- Carries every plug and hose connection of a robot arm at the back of its cast base.
- Datum: centre of the base's opening, which is 236 mm wide and 104 mm high. Eight M6 threads surround it, at ±131 and ±45 mm across, all at ±65 mm up and down.
- Motor connector: body 112 by 36 mm, flange 140 by 44 mm, four M4 screws at 130 by 32 mm.
- Welding connector: body 66 by 36 mm, flange 93 by 44 mm, four M4 screws at 83 by 32 mm.
- Threaded connectors: one M25 × 1.5, two M16 × 1.5 for signals, three M16 × 1.5 for air, two M20 × 1.5 for water.
- Fitters pull and push these plugs by hand. The hall is dusty and full of weld fume.
- 300 a year.

Ten connections must fit one opening, so the layout comes first. The motor connector lies along one long edge and the welding connector stands crosswise beside it, their flanges 1 mm apart. The signal and air threads go between the motor connector and the other long edge. Water and tool signals take the short edge beyond the welding connector. The tool signals sit 30 mm above the opening's middle height and the water threads 4 and 32 mm below it. With the water on top, a pulled hose would drip into the signal sockets.

The panel is a flat laser-cut blank of S235, 286 by 154 mm, powder coated. It needs no bends, and both connector windows are cut with the outline, 2 mm larger than the bodies. Coated all over, the panel would have no sure earth contact, though its connectors carry 400 and 500 V. So the threads and the 25 mm rim that lies on the base are masked before coating. The connectors' screws then bond their shells to the panel, and the eight M6 screws press its bare rim onto the earthed casting. The base's designer is asked to keep paint off the same 25 mm rim round the opening.

At 5 mm the plate is thick enough to be tapped directly: five millimetres is over one diameter for the M4 screws and more than three turns for the 1.5 mm threads. No loose nuts are needed behind the panel. The eight fixing holes are 6.6 mm, with their centres 12 mm from the long edges.

The model, in CadQuery:

```python
"""Connector panel. The origin is the opening's centre, on the base's face; z points outward and y points down."""

import cadquery as cq

CLEAR = {6: 6.6}


def corners(w, h, x=0, y=0):
    return [(x + u * w / 2, y + v * h / 2) for u, v in ((1, 1), (-1, 1), (-1, -1), (1, -1))]


PANEL_T = 5
PANEL_BOLTS = corners(262, 130) + corners(90, 130)
# The water unions lie below the tool sockets, so that a pulled hose can't drip into them
POWER_AT, WELD_AT, SIGNAL_AT, M12_AT, WATER_AT, AIR_AT = (-49, -24), (44, 0), ((-76, 26),), ((80, -30), (104, -30)), ((88, 4), (88, 32)), ((-44, 28), (-20, 28), (4, 28))
HEAVY_W = 36
WATER_UNION = 20
AIR_UNION = 16
POWER_SOCKET, WELD_SOCKET = (112, 130), (66, 83)  # length, screw span
HEAVY_BOLTS = corners(POWER_SOCKET[1], 32, *POWER_AT) + corners(32, WELD_SOCKET[1], *WELD_AT)


def window(at, w, h, r):
    return cq.Workplane("XY").center(*at).rect(w, h).extrude(PANEL_T).edges("|Z").fillet(r)


# Powder coated, but for the threads and the 25 mm rim that lies on the base: they stay bare for the earth contact
result = (
    cq.Workplane("XY")
    .rect(286, 154)
    .extrude(PANEL_T)
    .edges("|Z")
    .fillet(12)
    .cut(window(POWER_AT, POWER_SOCKET[0] + 2, HEAVY_W + 2, 2))
    .cut(window(WELD_AT, HEAVY_W + 2, WELD_SOCKET[0] + 2, 2))
    .faces(">Z")
    .workplane(origin=(0, 0, 0))
    .pushPoints(PANEL_BOLTS)
    .hole(CLEAR[6])
    .pushPoints(HEAVY_BOLTS)
    .hole(4)
    .pushPoints(SIGNAL_AT)
    .hole(25)
    .pushPoints(M12_AT)
    .hole(16)
    .pushPoints(WATER_AT)
    .hole(WATER_UNION)
    .pushPoints(AIR_AT)
    .hole(AIR_UNION)
)
```
